- One of four corner supports between a robot's base plate and its top cover; this one stands at the front of the rack.
- Datum: the base plate's top. The cover's underside is 193 mm above it.
- Plate and cover each have a 4.5 mm hole on the part's axis, reached from outside.
- In front, a 3 mm thick cross strip is fixed at 89.5 mm. Behind, the 2 mm lip of a deck is fixed at 115.5 mm. Both have 3.4 mm holes on the part's centre line.
- The strip's back and the deck lip's front are 10 mm apart, 5 mm either side of the axis.
- Load: a 150 N slap on the cover, at worst all on one support.
- Two a year.

Strip and deck stand 10 mm apart, so a 10 mm square bar touches both with flat faces and needs no milling. Aluminium 6061-T6 bar is sawn to 193 mm and drilled in a jig.

Beside a 3 mm cross hole the slap gives 150/(10 × 7) = 2.1 MPa, and a bar this short is nowhere near buckling. The threads settle the section: each end has an M4 thread, 11 mm deep, with 3 mm of metal round it at the flats.

Two M3 threads run right through from front to back, at 89.5 mm for the strip and 115.5 mm for the deck. Because they go through, they are simple to drill and tap, and either threaded face can stand to the front. As they lie on the centre line, the same post serves on the left and the right.

The part in CadQuery (millimetres):

```python
"""Front post."""

import cadquery as cq

PITCH = {2: 0.4, 3: 0.5, 4: 0.7, 5: 0.8, 6: 1}
WALL, THICK_WALL = 2, 3  # of the light and the heavy sections and sheets
GROUND = 10.5
RAIL_Z = GROUND + WALL
BASE_Z = RAIL_Z + WALL
FLOOR_Z = BASE_Z + THICK_WALL  # top of the base plate
POST = 10
COVER_T = 1.5
COVER_TOP = 212
POST_TOP = COVER_TOP - COVER_T
DECK_SCREW_Z = 133
BRACE_Z = 107


def blind_threads(body, d, depth, face):
    """Tapped holes, drilled three pitches deeper than the thread."""
    body = body.faces(face).workplane().hole(d, depth)
    return body.faces(face).workplane().hole(d - PITCH[d], depth + 3 * PITCH[d])


cross_holes = (BRACE_Z, DECK_SCREW_Z)

height = POST_TOP - FLOOR_Z
bar = cq.Workplane("XY").box(POST, POST, height, centered=(True, True, False))
bar = blind_threads(bar, 4, 11, "<Z")
bar = blind_threads(bar, 4, 11, ">Z")
bar = (
    bar.copyWorkplane(cq.Workplane("XZ", origin=(0, -POST / 2, 0)))
    .pushPoints([(0, z - FLOOR_Z) for z in cross_holes])
    .hole(3)
)

result = bar
```
